Two small solenoids trip a breaker, one at 50 to 100 A through 7.5 turns and one on a leakage signal, and both use this moving iron. Measured along the axis from the front of the yoke, a fixed core ends at 5.85 mm, the iron must rest 2.2 mm behind it, the yoke's rear leg stands from 12.9 to 13.9 mm with a 4.7 mm hole, and the case wall, which leans by its 0.5° draft, stops the return at 15.45 mm in the 50 to 100 A solenoid and at 15.53 mm in the leakage one. It slides in a plastic tube of 4.4 mm bore and carries a plastic striker with a tail 1.66 mm thick and 2.5 mm long. In front of it, round the striker's shaft, a spring of 1.8 mm inside diameter pushes on the iron's front with 0.7 N at rest. Production takes 200,000 a year.

The iron has to carry flux at low current and slide freely, so it is a plain slug of soft C10C steel, 4.2 mm across. That leaves 0.1 mm all round in the tube.

Its length of 7.4 mm follows from both ends of the stroke. At rest it reaches 15.45 mm, where the wall stops it. In the leakage solenoid the spring carries it 0.08 mm further back, which makes the gap 2.28 mm and misses the 2.2 mm asked for. The case's rear wall must get a narrow strip without draft behind the irons, which stops both at 15.45 mm. Pulled in, its tail is still at 13.25 mm, 0.35 mm inside the yoke's rear leg, so the flux path never loses its overlap.

The front has a 1.6 mm bore, 2.5 mm deep. The spring, 1.8 mm inside, still lands on steel. A round 1.66 mm tail is too tight for the bore: the 0.06 mm overlap is 3.6% of its thickness, and the striker's glass-filled PBT stands only about 1% in a press fit, so it would jam or shave. The striker's designer is therefore asked for a tail with a 1.5 mm core and three narrow ribs out to 1.66 mm, which crush as it goes in. The bore stays round and plain to take them. The model below shows only the iron, so it has neither the ribbed tail nor the case wall's strip.

Cold heading forms the slug and extrudes the bore backward in the same tool, with almost no scrap. Edges have a 0.1 mm chamfer, so they don't scrape the tube. A thin nickel plating prevents rust.

The part in OpenSCAD (millimetres):

```openscad
// Armature. z = 0 is its front face, with the bore, and z runs to the rear; at rest this face is 8.05 mm behind the front of the yoke, and 8.13 mm in the leakage solenoid as drawn.

$fn = 96;

ARMATURE_D = 4.2;
ARMATURE_L = 7.4;
ARMATURE_BORE = [1.6, 2.5];
IRON_EDGE = 0.1;

eps = 0.01;

module rod(d, z0, z1) {
    translate([0, 0, min(z0, z1)])
        cylinder(d = d, h = abs(z1 - z0));
}

module chamfered_rod(d, length, edge) {
    r = d / 2;
    rotate_extrude()
        polygon([
            [0, 0],
            [r - edge, 0],
            [r, edge],
            [r, length - edge],
            [r - edge, length],
            [0, length]
        ]);
}

module make_iron(d, length, bore, depth) {
    difference() {
        chamfered_rod(d, length, IRON_EDGE);
        rod(bore, -eps, depth);
    }
}

make_iron(ARMATURE_D, ARMATURE_L, ARMATURE_BORE[0], ARMATURE_BORE[1]);
```
